An ultrasonic weather sensor, 0.3 kg and 118 mm tall, has to stand on the mast of a survey boat, clear of a radar dome that is 150 mm high and centred 245 mm away. Design the post that lifts its base at least 50 mm above the dome. The sensor screws onto a 1"-14 male thread and has 20 mm of thread depth; below, an M10 x 20 screw comes up through the mast's 6 mm plate. On the side away from the dome, 140 mm from the post's axis, stand the navigation lights, which must stay in sight: the lower one shines 296 to 335 mm above the plate, and a look-out camera under it faces the post at 245 mm. Allow slams of 5 g, salt spray and ten posts a year.

The sensor's base goes 235 mm above the plate, which is 85 mm over the dome. One turned piece of 6061-T6 does the job; a tube would need two machined ends and two welds.

At that height the sensor stands in the way of the lights. It hides the lower one over 14°, and blocks the middle of the look-out camera's view from 85 mm away. A shorter post doesn't help, as the sensor's base can't go below 200 mm. The designer of the lights' own post is therefore asked to make it 150 mm taller, 345 instead of 195 mm, before the mast is built. That puts the camera at 395 mm and the lower light at 446 mm, over the sensor's top at 353 mm, and this post is drawn to suit. The model below has only this post.

The 25.4 mm thread sets the diameter. At 32 mm the post leaves 3.3 mm all round, of which 2.8 mm is flat inside the chamfer for the sensor to seat on. Strength isn't the issue: sensor and post together make about 7.5 Nm at the foot in a slam, or 2.3 MPa.

Above the shoulder, a 4 mm relief lets the sensor screw right down, followed by 12 mm of thread. The stud is 16 mm tall and stays short of the sensor's 20 mm. Below, the M10 hole is 24 mm deep, and the screw enters 14 mm after passing the plate. The post is painted, with the threads masked.

The part in FreeCAD (millimetres):

```python
"""Weather post."""

import FreeCAD as App
import Part
from FreeCAD import Vector

WEATHER_POST_D = 32
WEATHER_POST_H = 235
POST_SOCKET = 24
MARINE_STUD = (25.4, 1.814)


def chamfered(profile):
    points = []
    for before, p, after in zip(profile[-1:] + profile, profile, profile[1:] + profile[:1]):
        here = Vector(p[0], 0, p[1])
        if len(p) > 2:
            for q in (before, after):
                points.append(here + (Vector(q[0], 0, q[1]) - here).normalize() * p[2])
        else:
            points.append(here)
    return points


def antenna_post(d, height, stud):
    """A post tapped M10 below, with a standard antenna thread on top."""
    r = stud / 2
    return [
        (0, POST_SOCKET),
        (5, POST_SOCKET),
        (5, 0),
        (d / 2, 0, 0.5),
        (d / 2, height, 0.5),
        (r - 2, height),
        (r - 2, height + 4),
        (r, height + 4),
        (r, height + 16, 1.5),
        (0, height + 16),
    ]


WEATHER_POST = antenna_post(WEATHER_POST_D, WEATHER_POST_H, MARINE_STUD[0])

points = chamfered(WEATHER_POST)
profile = Part.Face(Part.makePolygon(points + points[:1]))
piece = profile.revolve(Vector(0, 0, 0), Vector(0, 0, 1), 360)

result = piece
Part.show(result)
```
